A box beam hangs from a swivel neck, and a bin gripper runs out beneath it. This is the beam's top plate, on which the rest is built up.

Datum: swivel axis, y along the beam.

- Side walls' outer faces at ±100; end walls' outer faces at y = −75 and 715.
- Neck: 130 outside, 60 bore, on the axis. Cables come down through it.
- Supporting post: 100 outside, 80 bore, at y = 170. A plate 35 above leaves no room for a torch outside it.
- The beam floor's middle lies 107 below this plate's underside.
- Bending 6.4 kN m at the neck, about 5.1 kN m at the post, with every bin.
- 20 a year.

Strength isn't the hard part here; reaching the post's seam is. No torch fits outside the post, so the plate has a hole of 80 under it, equal to the post's bore. Through that hole the foot is butt-welded from inside, to its full wall.

The hole costs section just where the beam bends. Even if the post took no share, the top would pull with 5.1 kN m / 0.113 m = 45 kN. Beside the hole 120 × 12 mm remain, which makes 31 N/mm² in S355, a fair reserve for a load that repeats with every bin.

A second hole of 60 continues the neck's bore for the cables. Otherwise it is a plain rectangle, 200 × 790, laser-cut. Its edges lie flush with the outer faces of the walls, so they guide the walls during welding.

The model, in OpenSCAD:

```openscad
// Spine top.

$fn = 192;

THIN = 12;

NECK_D = 60;  // bore for the neck
SPINE_HALF = 100;
SPINE_Y = [-75, 715];
NECK_POST_Y = 170;
NECK_POST = [80, 100];  // bore and diameter

// A rectangle between two pairs of coordinates.
module rect(us, vs) {
    translate([us[0], vs[0]])
        square([us[1] - us[0], vs[1] - vs[0]]);
}

// Round holes.
module holes(points, d) {
    for (p = points)
        translate(p)
            circle(d = d);
}

module spine_top() {
    linear_extrude(height = THIN)
        difference() {
            rect([-SPINE_HALF, SPINE_HALF], SPINE_Y);
            holes([[0, 0]], NECK_D);
            holes([[0, NECK_POST_Y]], NECK_POST[0]);  // through it the post is butt-welded from its bore, to its full wall
        }
}

spine_top();
```
